- Seals the joint between a lift-out dust bin and the fan's duct in a robot vacuum cleaner. A leak here costs suction.
- Duct face: opening 60 × 12 mm with 2 mm corners. Measured from the opening's centre, the face reaches 11 up, and 12 down to the floor plate. Sideways it is flat for 32 on one side, where it rounds off, and for 51 on the other.
- Bin face: the same opening, parallel to the duct's face and 2.1 mm away when the bin is home.
- The bin drops in from above and slides past the seal; its foot has a 45° lead-in.
- Suction: 3,500 Pa. Dry, dusty air.
- The bin comes out after most runs.
- Yearly need: 50,000.

The gap is fixed at 2.1 mm, so the seal must be soft enough to fill it without pushing the bin out of place. Foam 3 mm thick is squeezed by 0.9, or 30%, which also takes up small errors of both faces.

The hole repeats the opening, 60 × 12 with 2 mm corners, so no edge stands in the air. Round it runs a land 4 mm wide. That makes the gasket 68 × 20 and leaves 1 mm above and 2 mm below on the duct's face. At the rounded end its last 2 mm are barely backed, so there the inner half of the land seals. The outer corners have a 4 mm radius, so that the sliding bin finds no sharp tip to lift.

A flat ring like this is cut from sheet with a steel-rule die. It is glued to the duct, where it stays when the bin is lifted out.

The part in CadQuery (millimetres):

```python
"""Bin gasket."""

import cadquery as cq

OUTLET_Y0 = -10
OUTLET_Y1 = 50
OUTLET_Z0 = 27
OUTLET_Z1 = 39

GASKET_T = 3
GASKET_W = 4
CUT_CORNER = 2
GASKET_HOLE = (OUTLET_Y1 - OUTLET_Y0, OUTLET_Z1 - OUTLET_Z0)
BIN_GASKET = [side + 2 * GASKET_W for side in GASKET_HOLE]

hole = (
    cq.Workplane("XY")
    .rect(*GASKET_HOLE)
    .extrude(GASKET_T)
    .edges("|Z")
    .fillet(CUT_CORNER)
)

result = (
    cq.Workplane("XY")
    .rect(*BIN_GASKET)
    .extrude(GASKET_T)
    .edges("|Z")
    .fillet(2 * CUT_CORNER)
    .cut(hole)
)
```
